The ring finger's first segment in a prosthetic hand holds its own motor and turns 90° about a 3 mm pivot pin; from there y runs along the finger and z to the palm side. On the pivot sit a fixed worm wheel (32 teeth, module 0.6) and its 9 mm wide cheeks, with a 2.5 mm stop pin at (−5, 0.5) in the cheeks' own axes; from these the finger leans 18° toward the palm when open, and 108° when closed. The worm's axis is at z −13.3; on it come an end bush, M9 × 0.5, from y −9.7 to −6, and a 10 by 37 mm gearmotor from y 8, with a nose of the same thread from y 6. The fingertip hinges on a 2.5 mm pin at (49, −13.3), between cheeks 12.8 mm apart; a spring hooks on a 1 mm pin at (53.1, −15.8), and a roller, 6 mm long and 3 mm across, on another at (42, −6.6) guides two tendon strands. They pull on a 2.5 mm tendon pin in the fingertip, 5.9 mm from its hinge, which must stop on this part just past the open tip's 8° of bend. Two motor leads run to contacts beside the wheel. Neighbouring fingers are 19 mm away; 314 N may press on the palm side at y 18; 150 a year.

314 N at 18 mm puts 590 N on the worm, and all of it passes through this part, so it is milled from 7075-T6 and anodised.

The tube is 14 mm wide and 15.5 mm deep, with a 10.1 mm bore. Almost 2 mm of wall remain beside the motor and 1.15 mm behind it. One M9 × 0.5 thread takes both end bush and motor nose, so they are in line. The nose's 2 mm of thread, partly cut by the wheel's opening, carry 590 / (0.7 × π × 9 × 2 × 0.5) = 30 MPa.

Two lugs, 9.1 mm apart, straddle the cheeks. The pivot presses on them with about 50 MPa. A crook on each lug meets the stop pin 1° past the closed finger.

Two 3.1 mm channels on the palm side each take a tendon strand and a lead. Their mouths are bored to 3.25 mm, for guides that keep the strand off the edge. At the far end the ears narrow to 12.4 mm, to fit inside the fingertip. An 8 mm gap at their palm-side edge lets the tendon through. Below it the motor's bore runs on between them and gives the spring its room, so at the hinge pin the ears are 10.1 mm apart and only 1.15 mm thick each.

The part in build123d (millimetres):

```python
"""Medium housing."""

import math
from build123d import *

KNUCKLE_OPEN = 18
KNUCKLE_TRAVEL = 90
THUMB_TRAVEL = 60
RUN = 0.03
BOND = 0.05
LEAD_IN = 0.3
MODULE = 0.6
WHEEL_TEETH = 32
SHIFT = 0.5
WORM_PITCH_D = 6.8
WORM_ROLL_D = WORM_PITCH_D + 2 * SHIFT * MODULE
MOTOR_Z = -(MODULE * WHEEL_TEETH + WORM_ROLL_D) / 2
HEAD_END = -9.7
BUSH_MOUTH = -6
GEARBOX_Y = 8
MOTOR_D = 10
NOSE_D = 9
DIGIT_LENGTH = {6: 54, 5: 49, 2: 45}
TUBE_W, TUBE_BACK, TUBE_FRONT, TUBE_R, TUBE_Y = 14, -19.5, -4, 6, 11.5
LUG_R, HEAD_FRONT, HEAD_BACK = 3.6, -7.9, -18.5
FORK_W, FORK_START, FORK_FLOOR, MESH_W, MESH_FLOOR, MESH_END = 9.1, -7.2, -9.4, 6.8, -11, 9
CHANNEL_D, CHANNEL_X, CHANNEL_Z, POCKET_R = 3.1, 2.4, -6.5, 1.6
ENTRY_X, ENTRY_Z, ENTRY_END = 2.9, -6.7, 25  # at the knuckle the channels lie farther apart, so that the tendon passes clear of the contacts beside the wheel
GUIDE_D = 3.2
GUIDE_L = 4
EAR_W, EAR_R, EAR_FROM, EAR_GAP, TUBE_SHORT, BROW = 12.4, 4.3, 8.5, 8, 5, 24  # the tendon pin stops on the ears' brow, just past the open tip
ROD_D = 3
TIP_ROD_D = 2.5
PIN_D = 2.5
FINE_PIN_D = 1
ROLLER_L = 6
ROLLER_BACK = 7
ROLLER_Z = -6.6
HOOK_AT, HOOK_R = (4.1, -2.5), 1.6  # spring pin, from the middle joint
LOCK_PIN_AT = (-5, 0.5)
CROOK_R, CROOK_SWEEP, OVERRUN = 2.1, 55, 1  # a crook on each lug meets the stop pin, OVERRUN degrees past the closed digit
UP = (Align.CENTER, Align.CENTER, Align.MIN)
CUT, KEEP = Mode.SUBTRACT, Mode.INTERSECT
X = Vector(1, 0, 0)
Y = Vector(0, 1, 0)
SIDES = (1, -1)


def facing(origin, z_dir, x_dir=None):
    return Location(Plane(origin, x_dir=x_dir, z_dir=z_dir))


def polar(radius, degrees):
    return radius * math.cos(math.radians(degrees)), radius * math.sin(math.radians(degrees))


def slab(xs, ys, zs, mode=Mode.ADD, at=Location()):
    """A box between two values on each axis."""
    with Locations(at * Pos(sum(xs) / 2, sum(ys) / 2, sum(zs) / 2)):
        Box(abs(xs[1] - xs[0]), abs(ys[1] - ys[0]), abs(zs[1] - zs[0]), mode=mode)


def boss(start, way, d, length, mode=Mode.ADD, at=Location()):
    with Locations(at * facing(start, way)):
        Cylinder(d / 2, length, align=UP, mode=mode)


def bore(start, way, d, depth, at=Location()):
    boss(start, way, d, depth, CUT, at)


def cross_hole(y, z, d):
    bore((-15, y, z), X, d, 30)


def countersink(start, way, d, at=Location()):
    """A 90 degree cone, d across at its mouth: for a screw's head, or as a lead-in."""
    depth = min(1.9, 0.4 * d)
    with Locations(at * facing(start, way)):
        Cone(d / 2, d / 2 - depth, depth, align=UP, mode=CUT)


def touch(point, centre, radius, side):
    """Where a line from point touches a circle; side 1 is counter-clockwise from the point."""
    dx, dy = point[0] - centre[0], point[1] - centre[1]
    x, y = polar(radius, math.degrees(math.atan2(dy, dx) + side * math.acos(radius / math.hypot(dx, dy))))
    return centre[0] + x, centre[1] + y


def crook_angle(travel):
    """Where the crook leaves the lug, so that the stop pin lies in it at the end of the travel."""
    centre, pin, apart = LUG_R + CROOK_R, math.hypot(*LOCK_PIN_AT), CROOK_R - PIN_D / 2
    ahead = math.acos((centre ** 2 + pin ** 2 - apart ** 2) / (2 * centre * pin))
    return math.degrees(math.atan2(*LOCK_PIN_AT[::-1]) + ahead) - KNUCKLE_OPEN - travel - OVERRUN


def housing_pockets(size, thumb):
    """Open to the palm side, for cheeks, wheel, roller and tendon: width, from, to, floor."""
    joint = DIGIT_LENGTH[size]
    roller = [] if thumb else [(ROLLER_L + 0.2, joint - ROLLER_BACK - 3.1, joint, ROLLER_Z - 2.6)]
    return [(FORK_W, HEAD_END - 4, TUBE_Y, HEAD_FRONT), (FORK_W, FORK_START, TUBE_Y, FORK_FLOOR), (MESH_W, BUSH_MOUTH, MESH_END, MESH_FLOOR),
            *roller, (EAR_GAP, joint - TUBE_SHORT, joint + 10, MESH_FLOOR)]


size = 5
thumb = False

joint, crook = DIGIT_LENGTH[size], crook_angle(THUMB_TRAVEL if thumb else KNUCKLE_TRAVEL)
hook = (joint + HOOK_AT[0], MOTOR_Z + HOOK_AT[1])
with BuildPart() as housing:
    with BuildSketch(Plane.XZ.offset(-TUBE_Y)):  # tube
        with Locations((0, (TUBE_BACK + TUBE_FRONT) / 2)):
            RectangleRounded(TUBE_W, TUBE_FRONT - TUBE_BACK, TUBE_R)
    extrude(amount=-joint)
    with BuildSketch(Plane.XZ.offset(-TUBE_Y)):  # gear head
        RectangleRounded(TUBE_W, -2 * TUBE_BACK, TUBE_R)
    extrude(amount=TUBE_Y - HEAD_END + 1)
    with BuildSketch(Plane.YZ) as side:  # lugs at the knuckle, ears at the middle joint
        with BuildLine():
            heel, shin = touch((HEAD_END, HEAD_FRONT), (0, 0), LUG_R, -1), polar(LUG_R, crook)
            horn = Vector(polar(LUG_R + CROOK_R, crook)) - Vector(polar(CROOK_R, crook + CROOK_SWEEP))
            crown, brow = (joint, MOTOR_Z + EAR_R), Vector(joint, MOTOR_Z) + polar(EAR_R, BROW)
            nose, chin = Vector(hook) + polar(HOOK_R, BROW), Vector(hook) + polar(HOOK_R, -40)
            Polyline(chin, (joint + 2.2, TUBE_BACK - 1), (5, TUBE_BACK - 1), (HEAD_END, HEAD_BACK), (HEAD_END, HEAD_FRONT), heel)
            RadiusArc(heel, shin, LUG_R)
            RadiusArc(shin, horn, -CROOK_R)
            Polyline(horn, (TUBE_Y - 1, TUBE_FRONT), (TUBE_Y, TUBE_FRONT), (TUBE_Y + 2, 0), (joint - TUBE_SHORT, 0), (joint - TUBE_SHORT, crown[1]), crown)
            RadiusArc(crown, brow, EAR_R)
            Line(brow, nose)
            RadiusArc(nose, chin, HOOK_R)
        make_face()
        fillet([side.vertices().sort_by_distance(corner)[0] for corner in ((joint - TUBE_SHORT, crown[1]), (TUBE_Y - 1, TUBE_FRONT))], 2.1)
    extrude(amount=TUBE_W, both=True, mode=KEEP)
    for s in SIDES:
        slab((s * EAR_W / 2, s * TUBE_W), (joint - EAR_FROM, 70), (-25, 0), CUT)
        bore((s * CHANNEL_X, ENTRY_END, CHANNEL_Z), Y, CHANNEL_D, 50)  # for a tendon strand and a motor lead
        bore((s * ENTRY_X, ENTRY_END + 1, ENTRY_Z), -Y, CHANNEL_D, 40)
        if not thumb:
            bore((s * ENTRY_X, TUBE_Y + GUIDE_L, ENTRY_Z), -Y, GUIDE_D + BOND, 30)
    bore((0, GEARBOX_Y, MOTOR_Z), Y, MOTOR_D + 0.1, 70)
    bore((0, HEAD_END, MOTOR_Z), Y, NOSE_D, 20)  # one thread, M9 x 0.5, for the end bush and the motor's nose
    for w, y0, y1, floor in housing_pockets(size, thumb):
        with BuildSketch(Plane.XY.offset(floor)):
            with Locations((0, (y0 + y1) / 2)):
                RectangleRounded(w, y1 - y0, POCKET_R)
        extrude(amount=20, mode=CUT)
    cross_hole(0, 0, ROD_D + RUN)
    cross_hole(joint, MOTOR_Z, TIP_ROD_D + RUN)
    cross_hole(*hook, FINE_PIN_D + BOND)
    countersink((TUBE_W / 2, 0, 0), -X, ROD_D + 2 * LEAD_IN)
    countersink((EAR_W / 2, joint, MOTOR_Z), -X, TIP_ROD_D + LEAD_IN)
    if not thumb:
        cross_hole(joint - ROLLER_BACK, ROLLER_Z, FINE_PIN_D + BOND)

result = housing.part
```
